Behind a robot vacuum's suction mouth, a lip must hold dirt back until the air takes it. Millimetres: x from the middle, y forward from the front edge of the frame behind the lip, z above the floor.
- The mouth is 72 wide and starts at y 3.
- The frame's edge is straight to x ±35.5, then slants forward to x ±55, y 18.5. It backs the lip down to z 6.8.
- Between frame and belly (z 10) is a slit 0.85 high. It runs 3.1 back behind the straight part, and narrows behind the slants to 0.7 at their outer ends. In the frame below it lies a groove, x ±24.05, y -2.95 to -1.85, down to z 8.1.
- Brush bristles sweep inward ahead of the mouth, then outward and back under the slanted parts, up to 3 above the floor.
- Grit, damp, and 15 mm door sills to be dragged across.
- 100,000 a year.

Sills bend the lip back at every crossing, so it has to be soft and spring back: TPE, 1.2 mm thick at the top of the middle part, 0.9 at its tip and 0.6 at the thinnest spots, low down just beyond the bends. It follows the frame's edge in one piece, and its slanted wings steer dirt to the mouth.

The middle part ends 0.8 mm above the floor. It stops coarser grit without dragging all the time, though fine dust can slip beneath. Below the frame 6 mm hang free to bend. The wings end at 4 mm, clear of the bristles. Smaller grit passes beneath them, and the bristles, which run outward and back there, take it along. Only what they have already swept in front of the middle part is caught; the rest waits for another pass.

For holding, the top turns back as a 1 mm flange. The 0.85 mm slit squeezes it by 15 percent, which also seals it. Under the flange a bead 48 mm long drops into the groove, so a sill cannot pull the middle part out of the slit.

The wings have no bead, so only their squeezed flange holds them. It runs 3 mm back (along y) right out to the ends: 2.2 square to the edge, over twice its thickness. Narrowed to 0.6 at the ends, to suit the slit in the brief, it would reach only 0.4 square to the edge, and a sill could roll the wings out, above all in reverse, when no frame backs them. The full flange doesn't fit that slit: the frame's designer is asked to run it 3.1 back right out to the ends, instead of narrowing it to 0.7.

Injection moulding gives flange, bead and lip in one shot, parted and gated at the flange, where the marks are hidden.

The model, in CadQuery:

```python
"""Scraper lip. The floor is z = 0; y counts from the robot's middle, so the frame's front edge, the brief's y 0, lies at y = 25.5."""

import math

import cadquery as cq

DRAFT = 1.0
BELLY = 10
FRAME = [(-39, 13), (39, 13), (55, 27), (55, 44), (35.5, 25.5), (-35.5, 25.5), (-55, 44), (-55, 27)]
LIP_T = 1.2
LIP_LOW = 0.8
WING_LOW = 4


def inset(points, d):
    """Moves every side of a clockwise outline inwards by d, with sharp corners."""
    corners = [cq.Vector(*p) for p in points]
    moved = []
    for a, p, b in zip([corners[-1], *corners[:-1]], corners, [*corners[1:], corners[0]]):
        u, v = (p - a).normalized(), (b - p).normalized()
        moved.append(p + (u + v).cross(cq.Vector(0, 0, 1)) * (d / (1 + u.dot(v))))
    return [(p.x, p.y) for p in moved]


def prism(points, z0, z1, draft=DRAFT):
    """A clockwise outline drawn out from z0 to z1; it narrows on the way by the draft."""
    far = inset(points, abs(z1 - z0) * math.tan(math.radians(draft)))
    wires = [
        cq.Wire.makePolygon([cq.Vector(px, py, z) for px, py in outline], close=True)
        for outline, z in ((points, z0), (far, z1))
    ]
    return cq.Workplane(obj=cq.Solid.makeLoft(wires, True))


def scraper_outline(back):
    """The lip's line along the frame's front edge, from back behind it to its own front face."""
    (x1, y1), (x0, y0) = FRAME[3], FRAME[4]
    line = [(-x1, y1), (-x0, y0), (x0, y0), (x1, y1)]
    return [(x, y + LIP_T * (1.35 if abs(x) > x0 else 1)) for x, y in line] + [(x, y - back) for x, y in line[::-1]]


def scraper_bead():
    y0, y1 = FRAME[4][1] - 2.9, FRAME[4][1] - 1.9
    return [(-24, y0), (-24, y1), (24, y1), (24, y0)]


x = FRAME[4][0]
scraper = prism(scraper_outline(0), BELLY, LIP_LOW)

# the wings clear the bristles
wing = (
    cq.Workplane("XZ")
    .polyline([(x, 0), (x + 4, WING_LOW), (70, WING_LOW), (70, 0)])
    .close()
    .extrude(-60)
)
scraper = scraper.cut(wing).cut(wing.mirror("YZ"))

# flange, clamped by the frame right out to the wings' ends
flange = cq.Workplane("XY", origin=(0, 0, BELLY - 1)).polyline(scraper_outline(3)).close().extrude(1)
scraper = scraper.union(flange)
scraper = scraper.union(prism(scraper_bead(), BELLY - 1, BELLY - 1.8))

result = scraper
```
